The battery's lead leaves its bay through the bay's roof and enters the electronics space above. We need a part that closes this hole, so that damp in the bay stays there, and that keeps the lead off the edge.

The hole is 16 mm in diameter in a plastic wall 2.5 mm thick. It is that large because the lead's plug has to pass it. The lead is round, 4.5 mm in diameter, and runs through the hole's centre. On the bay side the nearest walls stand about 9.5 mm from the hole's axis; above the roof there is room.

The lead comes to the bench with its plugs crimped on, but the part can be threaded on before that. The fitter then pushes it into the hole by hand from above. It must stay put when the lead is tugged during a battery change. Expect damp, and summer heat in a closed housing. We need 30,000 a year.

The part has to seal twice, on the wall and on the lead, and still go in by hand. EPDM stands damp and heat, and compression moulding lets the bead strip out of a simple mould parted under the flange.

- **Wall:** the waist is 16.6 mm across, so the 16 mm hole squeezes it by 0.3 mm all round.
- **Lead:** the bore is 4.05 mm, a tenth under the lead. The part is threaded on before the plug is crimped, so it needs no slit that could leak.
- **Hold:** a 19 mm flange stops it above. Below, a 17.6 mm bead catches behind the wall on a square shoulder, which resists a pull better than a slope.
- **Fitting:** the nose tapers to 15.2 mm. A ring-shaped groove, 4 mm deep from below, lets the bead fold inward as it passes the hole.

The model, in CadQuery:

```python
"""Cable grommet."""

import cadquery as cq

WALL = 2.5
CABLE_D = 4.5
CABLE_HOLE = 16


def half_section(*points):
    """A half section (radius, z) to revolve about Z."""
    return cq.Workplane("XZ").polyline(points).close()


hole_d = CABLE_HOLE
d = CABLE_D

hole, waist, flange = (hole_d / 2 + more for more in (0, 0.3, 1.5))

body = half_section(
    (0, -2),
    (hole - 0.4, -2),
    (waist + 0.5, -0.4),
    (waist + 0.5, 0),
    (waist, 0),
    (waist, WALL),
    (flange, WALL),
    (flange - 0.3, WALL + 2),
    (0, WALL + 2),
).revolve(360, (0, 0), (0, 1))

# lets the bead give way
groove = half_section(
    (hole - 3.4, -2),
    (hole - 2, -2),
    (hole - 2.2, WALL - 0.5),
    (hole - 3.2, WALL - 0.5),
).revolve(360, (0, 0), (0, 1))

cable = cq.Workplane("XY", origin=(0, 0, -3)).circle(0.9 * d / 2).extrude(WALL + 6)

result = body.cut(groove).cut(cable)
```
